Background: a 4 mm round cable enters a sealed outdoor camera unit through its metal base, and this piece seals the entry.

Measured from the base's outer face, inward positive:
- a recess 8.2 mm across and 0.7 mm deep;
- then a hole that narrows from 6.1 to 5.9 mm and ends at 2.2 mm, in a flat boss 9.3 mm across;
- a metal flange fixed on the cable, 7 mm across, whose face stands at 2.75 mm;
- outside, a plate 1 mm thick screwed against the base, with a 5.6 mm hole on the same centre.

Requirements:
- watertight at 1 m depth, round the cable and round the hole;
- stays put when the cable is pushed or pulled during assembly;
- keeps the cable off the plate's edge;
- sun, spray and -10 to +50 C;
- 20,000 a year.

Both leak paths, along the cable and along the hole, close by squeezing one rubber sleeve. The bore is 3.8 mm on a 4 mm cable. The body is 6.4 mm in a hole of 5.9 to 6.1 mm, so it is tight along its whole length.

A 7 mm flange sits in the recess and stands 0.2 mm proud, so the screwed plate presses it down. The recess is 8.2 mm wide, which leaves the rubber room to bulge. On the inside, a 7 mm lip snaps over the boss and holds the piece during assembly. The lip tapers to 5.8 mm so that it can be pushed through, and ends at 2.9 mm, where the cable's flange presses it by 0.15 mm.

A 5.4 mm nose lines the plate's hole and keeps the jacket off the metal edge.

EPDM stands sun, water and ozone. The piece is round throughout, so it is moulded about a plain core pin.

The model, in OpenSCAD:

```openscad
// Lead grommet. Drawn free: the cable, the base's hole, the flange on the cable and the plate outside all squeeze it.

$fn = 96;

PLATE_T = 1.0;
LEAD_BOSS_H = 2.2;
LEAD_HOLE = 6;
GROMMET_FLANGE_D = 7;
GROMMET_SEAT = 0.7;
GROMMET_SQUEEZE = 0.2;
GROMMET_LIP_D = 7;
GROMMET_LIP_H = 0.7;
GROMMET_NOSE_D = 5.4;
GROMMET_BORE = 3.8;

// A solid of revolution about z, from the corners [diameter, z] of its section.
module turned(corners) {
    rotate_extrude()
        polygon([for (c = corners) [c[0] / 2, c[1]]]);
}

body = LEAD_HOLE + 2 * GROMMET_SQUEEZE;
top = LEAD_BOSS_H + GROMMET_LIP_H;

turned([
    [GROMMET_BORE, -PLATE_T],
    [GROMMET_NOSE_D, -PLATE_T],
    [GROMMET_NOSE_D, -GROMMET_SQUEEZE],
    [GROMMET_FLANGE_D, -GROMMET_SQUEEZE],
    [GROMMET_FLANGE_D, GROMMET_SEAT],
    [body, GROMMET_SEAT],
    [body, LEAD_BOSS_H],
    [GROMMET_LIP_D, LEAD_BOSS_H],
    [GROMMET_LIP_D, LEAD_BOSS_H + 0.3],
    [LEAD_HOLE - 0.2, top],
    [GROMMET_BORE, top]
]);
```
